- Main radiating surface of a full-range loudspeaker, driven at its neck.
- Datum: the front plane of the cone's rim, z = 0, forward positive.
- Coil collar: 22.34 mm across, free for glue from z = -12.1 down to the two winding ends, which leave it outward at z = -17.1.
- Those ends, 0.15 mm thick, run up the cone's back. Each meets a 0.6 mm flexible lead 19.5 mm from the axis, 64 degrees apart, and is soldered from the front.
- Surround: a cloth roll from 71 to 89 mm across, with a lip glued behind the cone's rim, 2.8 mm deep at 25 degrees.
- Peak force 6.7 N at the neck; travel 2 mm each way.
- The whole moving system should weigh about 3 g.
- Indoor air. 5,000 a year.

Low mass and stiffness together point to felted pulp paper, pressed to shape and lacquered. The wall is 0.25 mm throughout.

The section is curved. It slopes at 25 degrees near the rim and at about 46 degrees near the neck, and the curve stiffens the thin wall. It has no undercut, so it leaves the press straight.

The outer 6.6 mm is kept straight at 25 degrees, to lie flat on the surround's lip. The cone is 70 mm across there and 15.4 mm deep to its neck.

The neck is 1.3 mm long and stops above the winding ends. About 1 mm of it is straight, and 6.7 N on that 70 mm² of glue is only 0.1 MPa. Its 22.54 mm bore leaves 0.1 mm for the bond.

Two 1.2 mm holes let wire and lead meet at the front, where they can be soldered.

The part in CadQuery (millimetres):

```python
"""Cone."""

from math import atan2, cos, degrees, hypot, radians, sin, sqrt
import cadquery as cq

GLUE = 0.02  # bond line in what is wound or wrapped
NECK_PLAY = 0.1  # bond line between the cone's neck and the coil collar
BOBBIN_BORE = 21.5
BOBBIN_T = 0.1
COLLAR_T = 0.3
LEAD_AT, LEAD_ANGLE = 19.5, 32
LEAD_HOLE = 1.2
PAPER = 0.25
CONE_D, CONE_DEPTH, RIM_ANGLE = 70, 15.4, 25
NECK_H, FOLD_R = 1.3, 0.7  # cone's glued neck
ROLL_DEPTH = 2.8
LAP = ROLL_DEPTH / sin(radians(RIM_ANGLE))  # the surround's inner lip is trimmed level with its roll
COIL_R = BOBBIN_BORE / 2 + BOBBIN_T + GLUE
COLLAR_R = COIL_R + COLLAR_T
NECK_R = COLLAR_R + NECK_PLAY


def polar(center, radius, angle):
    return (center[0] + radius * cos(radians(angle)), center[1] + radius * sin(radians(angle)))


# The flare is tangent to the lap and aims at the top of the neck
rim = (CONE_D / 2, 0)
lap_end = polar(rim, LAP, 180 + RIM_ANGLE)
dx, dz = NECK_R - lap_end[0], -CONE_DEPTH - lap_end[1]
flare_r = hypot(dx, dz) ** 2 / (2 * (dx * sin(radians(RIM_ANGLE)) - dz * cos(radians(RIM_ANGLE))))
flare_center = polar(lap_end, flare_r, RIM_ANGLE - 90)

# The fold rounds the corner between flare and neck
fold_x = NECK_R + FOLD_R
fold_center = (
    fold_x,
    flare_center[1] + sqrt((flare_r - FOLD_R) ** 2 - (fold_x - flare_center[0]) ** 2),
)
flare_start = 90 + RIM_ANGLE
flare_end = degrees(atan2(fold_center[1] - flare_center[1], fold_center[0] - flare_center[0]))
flare_mid = (flare_start + flare_end) / 2
fold_mid = (flare_end + 180) / 2
neck_bottom = -CONE_DEPTH - NECK_H

# Pressed paper, which lies behind its line
back_flare_r = flare_r - PAPER
back_fold_r = FOLD_R - PAPER
paper = (
    cq.Workplane("XZ")
    .moveTo(*rim)
    .lineTo(*lap_end)
    .threePointArc(polar(flare_center, flare_r, flare_mid), polar(flare_center, flare_r, flare_end))
    .threePointArc(polar(fold_center, FOLD_R, fold_mid), (NECK_R, fold_center[1]))
    .lineTo(NECK_R, neck_bottom)
    .lineTo(NECK_R + PAPER, neck_bottom)
    .lineTo(NECK_R + PAPER, fold_center[1])
    .threePointArc(polar(fold_center, back_fold_r, fold_mid), polar(fold_center, back_fold_r, flare_end))
    .threePointArc(polar(flare_center, back_flare_r, flare_mid), polar(flare_center, back_flare_r, flare_start))
    .lineTo(*polar(rim, PAPER, RIM_ANGLE - 90))
    .close()
    .revolve(360, (0, 0, 0), (0, 1, 0))
)

lead_holes = (
    cq.Workplane("XY")
    .polarArray(LEAD_AT, -LEAD_ANGLE, 2 * LEAD_ANGLE, 2)
    .circle(LEAD_HOLE / 2)
    .extrude(-CONE_DEPTH)
)
cone = paper.cut(lead_holes)

result = cone
```
